This part holds a steering reducer under a carrier plate. We need 400 a year, and one design must suit front and rear.

Heights are from the carrier's underside; angles are about the steering axis.

- Carrier: bore 80, 90 mm screw circle. Front: plain M4 holes at 75° to 285° by 30°, and M4 threads at −30°, 0° and 30°. Rear: twelve M4 threads from 15° by 30°.
- Reducer: flange 74 across from 1.94 to 8.94, eight M3 holes on 64 from 22.5°; body 54 across below it.
- Clamping ring above: 73.98 across up to 16.94, then 79. It has M3 threads in line with the reducer's.
- Leg below: turns ±130°. Its two stop heads, 8.5 across on radius 33.5 at ±30°, reach up to −6.6; its arm lies at −11.6. Give them a fixed M5 screw head to meet at 180°.

Design it for a tilt of 66 N m.

Everything here is concentric, so I turn it from 6061 tube and cut collar, reducer seat and bore in one chucking. The collar, 79.92 mm, centres in the carrier; the seat, 74.04, centres both reducer and clamping ring. The collar ends 0.5 mm short of the ring's wide part, so that the M3 screws clamp the reducer and not the collar.

A 102 mm flange, 5 thick, takes the tilt on the 90 mm circle. To serve both carriers it has twelve M4 threads and twelve plain holes, alternating every 15°. At the rear the mount is turned by 45°, which brings the plain holes under the carrier's threads.

The reducer's screw heads lie in 3.3 mm counterbores, clear of the leg. Two M5 threads on radius 33.5, 45° apart, take the stop screw: one for each way of fitting, so it always stands at 180°.

The part in FreeCAD (millimetres):

```python
"""Actuator mount. Its zero is the top of the reducer's flange, 8.94 above the carrier's underside (DECK_Z)."""

import math
import FreeCAD as App
import Part
from FreeCAD import Vector

CLEAR = {2: 2.2, 2.5: 2.9, 3: 3.4, 4: 4.5, 5: 5.5, 6: 6.6, 8: 9}
SEAT_Z = 176  # top of the reducer's flange above the ground, the zero of this part
DECK_T = 7.94
DECK_TOP = 175
DECK_Z = DECK_TOP - DECK_T


def circle(diameter, count, start=0):
    return [(diameter / 2 * math.cos(a), diameter / 2 * math.sin(a)) for a in (math.radians(start + k * 360 / count) for k in range(count))]


RING_BORE = 80
RING_PCD = 90
RING_HOLES = circle(RING_PCD, 12, 15)
SW_OD = 74
SW_FT = 7
SW_PCD = 64
SW_CLOCK = 22.5
SW_HOLES = circle(SW_PCD, 8, SW_CLOCK)
MOUNT_D, MOUNT_T, MOUNT_TOP, MOUNT_BORE, MOUNT_SINK = 102, 5, 7.5, 55, 3.3
MOUNT_FACE = DECK_Z - SEAT_Z
MOUNT_Z = MOUNT_FACE - MOUNT_T
MOUNT_CLEAR, REAR_CLOCK = circle(RING_PCD, 12), 45  # at the rear the mount is turned to its plain holes
STOP_R = 33.5
STOP_HOLES = [circle(2 * STOP_R, 1, 180 - a)[0] for a in (0, REAR_CLOCK)]


def drill(shape, places, d, depth):
    """Holes drilled up into the shape from the mount's underside."""
    return shape.cut([Part.makeCylinder(d / 2, depth, Vector(x, y, MOUNT_Z)) for x, y in places])


def profile(steps):
    """The corners, in the XZ plane, of a turned section given as (diameter, z) or (diameter, z, chamfer)."""
    corners, out = [Vector(s[0] / 2, 0, s[1]) for s in steps], []
    for k, (step, p) in enumerate(zip(steps, corners)):
        out += [p + (corners[j % len(steps)] - p).normalize() * step[2] for j in (k - 1, k + 1)] if len(step) > 2 else [p]
    return out


def section(steps):
    points = profile(steps)
    return Part.Face(Part.makePolygon(points + points[:1]))


COLLAR_D = RING_BORE - 0.08
MOUNT = [(MOUNT_BORE, MOUNT_Z, 0.5), (MOUNT_D, MOUNT_Z, 0.5), (MOUNT_D, MOUNT_FACE, 0.5), (COLLAR_D, MOUNT_FACE), (COLLAR_D, MOUNT_TOP, 0.6),
         (SW_OD + 0.04, MOUNT_TOP, 0.6), (SW_OD + 0.04, -SW_FT), (MOUNT_BORE, -SW_FT, 0.5)]

mount = section(MOUNT).revolve(Vector(0, 0, 0), Vector(0, 0, 1), 360)
mount = drill(mount, RING_HOLES, 4, MOUNT_T)
mount = drill(mount, MOUNT_CLEAR, CLEAR[4], MOUNT_T)
mount = drill(mount, SW_HOLES, CLEAR[3], -SW_FT - MOUNT_Z)
mount = drill(mount, SW_HOLES, 6, MOUNT_SINK)
mount = drill(mount, STOP_HOLES, 5, -SW_FT - MOUNT_Z)

result = mount
Part.show(result)
```
